A pair of links passes the tilt drive's pull from a rocker to a robot's head, 20.6 kN on the two. Take the rocker pin as origin, x toward the head pin at 330 mm, and y away from the head's pivot. Both pins are 16 mm; the rocker pin turns in a bush of 18 mm outside diameter and 8 mm length in the link, while the head pin is fixed in it. With the head right down, a corner of its square tube crosses the line between the pins, to (222, 20). Head lugs and rockers leave 11 mm across for link and a 1.5 mm thrust washer. A 20 mm round tie is welded between the links at (119, 52). Outdoors; 200 a year.

A straight bar would run into the head's tube, so the link arches over it. Its inner edge passes 24 mm above the pin line at the critical spot, about 4 mm clear of the corner.

The arch has a price: the pull no longer runs through the metal. At the crown the link is 53 mm wide and its middle lies 58 mm off the line. 10.3 kN × 58 mm = 600 N m on 8 × 53² / 6 = 3,750 mm³ gives 160 MPa, and the direct pull adds 24 MPa. That calls for S355 and for the 53 mm at the crown. Toward the eyes the bending fades, so the 51 to 52 mm kept there is ample.

A thickness of 8 mm suits the bush and fits the 11 mm space with its washer. The plate is laser cut, then reamed to 18 mm for the bush and 16.1 mm for the fixed pin. A further 12 mm hole lies 28 mm from the head pin. Zinc plating protects it.

The part in CadQuery (millimetres):

```python
"""Arched link. The origin here is the boom's pivot, not the rocker pin, and x runs along the boom:
the rocker pin lies at (1702, 350), and the line from it to the head pin falls at 32.6 degrees."""

import math
import cadquery as cq

BOOM_ANGLE = 32.5
ROCKER_PIN = (1702, 350)
TILT_PIN = (1862, 95)
HEAD_PITCH = 5
HEAD_PIN = (69, 123)


def spot(frame, x=0, y=0, z=0):
    """A point of a frame."""
    return (frame * cq.Location(cq.Vector(x, y, z))).toTuple()[0]


def polar(radius, angle, centre=(0, 0)):
    return centre[0] + radius * math.cos(math.radians(angle)), centre[1] + radius * math.sin(math.radians(angle))


HEAD_ON_BOOM = cq.Location(cq.Vector(*TILT_PIN, 0), cq.Vector(0, 0, 1), HEAD_PITCH - BOOM_ANGLE)
LINK_PIN = spot(HEAD_ON_BOOM, *HEAD_PIN)[:2]


def plate(thickness, *corners):
    """A flat plate through corners (x, y, radius)."""
    body = cq.Workplane("XY").polyline([c[:2] for c in corners]).close().extrude(thickness)
    for x, y, radius in corners:
        body = body.edges(cq.selectors.NearestToPointSelector((x, y, thickness / 2))).fillet(radius)
    return body


link = plate(8, (1681, 379, 22), (1674, 328, 22), (1880, 304, 190), (1964, 142, 22), (2012, 162, 22), (1915, 352, 235))
link = (
    link.faces(">Z")
    .workplane(origin=(0, 0, 0))
    .pushPoints([ROCKER_PIN])
    .hole(18)
    .pushPoints([LINK_PIN])
    .hole(16.1)
    .pushPoints([polar(28, 110, LINK_PIN)])
    .hole(12)
)

result = link
```
